The rotor core carries the magnetic field of a 250 kW, four-pole alternator.

- 1,800 rpm, with 25% overspeed; 1,485 N m.
- It turns in a stator bore of 380 mm, 400 mm long, with at least 2 mm of air. Each pole passes 0.063 Wb, and the voltage should be a sine wave.
- Shaft seat: 120.09 mm.
- Four field coils, 31 mm thick, are wound in place between 102 and 152 mm from the axis.
- Through each pole's head run an 80 x 12 mm bar of S355 steel, centred at 158 mm, and four 8 mm copper bars at radius 177, 13 degrees apart.
- Between neighbouring poles, three 13 mm sleeves point at the axis, 66.7, 200 and 333.3 mm from one end. They stand on a lengthwise 20 x 15 mm bar, whose outer face is at 118 mm.
- 150 a year. The shop has lamination dies, but no money for new ones.

The stator's slots make the field in the pole faces ripple, and solid steel would heat up. So the core is a bonded stack of stamped M400-50A sheets, 0.5 mm thick. Whether the shop's dies suit the outline must be confirmed.

- **One piece:** hub, poles and shoes are one sheet, so no joint has to hold a pole at overspeed. In return, the coils must be wound on the poles.
- **Poles:** 120 mm wide, for 0.063 / (0.12 x 0.4) = 1.3 T. The shoes are 196 mm wide and cover the coils. Between pole and shoe, the steel bar's window leaves 39 mm of sheet, which passes only 0.031 Wb at 2 T. The bar carries the rest, at about 1 T, so it must stay of magnetic steel.
- **Face:** its radius is 172 mm, struck 16 mm off the axis. The air gap opens from 2 mm to 4.6 mm at the tips, which shapes the sine wave.
- **Bore:** honed to 120 mm, a press fit without a key. Just 10 MPa of grip at friction 0.1 carries 9,000 N m.
- **Openings:** the bars' windows and holes are in every sheet. The twelve 13.5 mm sleeve holes run across the sheets, so they are drilled after bonding.

The part in CadQuery (millimetres):

```python
"""Rotor core."""

from math import cos, radians, sin, sqrt
import cadquery as cq

CORE_L = 400
STATOR_BORE = 380
AIR_GAP = 2
POLE_W = 120
SHOE_W = 196
COIL_AT = 102
SHOE_AT = 152
POLE_FACE_R = 172  # the air gap opens from 2 to 4.6 toward the shoe's tips, for a sine wave
DAMPER_D = 8
DAMPER_R = 177
DAMPER_STEP = 13
SUPPORT = (80, 12)
SUPPORT_ROOM = 0.8
BALANCE_R = SHOE_AT + SUPPORT[1] / 2
BRACES = 3
BRACE_SEAT = 136
BRACE_IN = 146
BRACE_OUT = 168
BRACE_SLEEVE = (13, 50)
NUT_BAR = (20, 15)
NUT_BAR_R = BRACE_OUT - BRACE_SLEEVE[1] - NUT_BAR[1] / 2
CORE_SEAT = 120


def polar(r, angle):
    return r * cos(radians(angle)), r * sin(radians(angle))


def spaced(pitch, count, middle=0):
    return [middle + pitch * (k - (count - 1) / 2) for k in range(count)]


DAMPER_SPOTS = [polar(DAMPER_R, angle) for k in range(4) for angle in spaced(DAMPER_STEP, 4, 90 * k)]


def rotor_lamination(length, bore):
    crown = STATOR_BORE / 2 - AIR_GAP
    tip = crown - POLE_FACE_R + sqrt(POLE_FACE_R**2 - (SHOE_W / 2) ** 2)
    shoe = (
        cq.Workplane("YZ")
        .moveTo(-SHOE_W / 2, SHOE_AT)
        .lineTo(SHOE_W / 2, SHOE_AT)
        .lineTo(SHOE_W / 2, tip)
        .threePointArc((0, crown), (-SHOE_W / 2, tip))
        .close()
        .extrude(length)
    )
    body = (
        cq.Workplane("YZ")
        .rect(2 * COIL_AT, 2 * COIL_AT)
        .extrude(length)
        .union(cq.Workplane("YZ").rect(POLE_W, 2 * SHOE_AT).extrude(length))
        .union(cq.Workplane("YZ").rect(2 * SHOE_AT, POLE_W).extrude(length))
    )
    for k in range(4):
        body = body.union(shoe.rotate((0, 0, 0), (1, 0, 0), 90 * k))

    seats = (
        cq.Workplane("YZ")
        .polarArray((BRACE_SEAT + BRACE_IN) / 2, 45, 360, 4)
        .rect(BRACE_IN - BRACE_SEAT, 20)
        .extrude(length)
    )
    dampers = cq.Workplane("YZ").pushPoints(DAMPER_SPOTS).circle((DAMPER_D + 0.2) / 2).extrude(length)
    supports = (
        cq.Workplane("YZ")
        .polarArray(BALANCE_R, 0, 360, 4)
        .rect(SUPPORT[1] + SUPPORT_ROOM, SUPPORT[0] + SUPPORT_ROOM)
        .extrude(length)
    )
    return (
        body.cut(cq.Workplane("YZ").circle(bore / 2).extrude(length))
        .cut(seats)
        .cut(dampers)
        .cut(supports)
    )


core = rotor_lamination(CORE_L, CORE_SEAT)

nut_bars = (
    cq.Workplane("YZ")
    .polarArray(NUT_BAR_R - 0.15, 45, 360, 4)
    .rect(NUT_BAR[1] + 0.3, NUT_BAR[0] + 0.3)
    .extrude(CORE_L)
)
core = core.cut(nut_bars)

brace_row = (
    cq.Workplane("XY", origin=(CORE_L / 2, 0, BRACE_OUT))
    .rarray(CORE_L / BRACES, 1, BRACES, 1)
    .circle((BRACE_SLEEVE[0] + 0.5) / 2)
    .extrude(-BRACE_SLEEVE[1])
)
for k in range(4):
    core = core.cut(brace_row.rotate((0, 0, 0), (1, 0, 0), 45 + 90 * k))

result = core
```
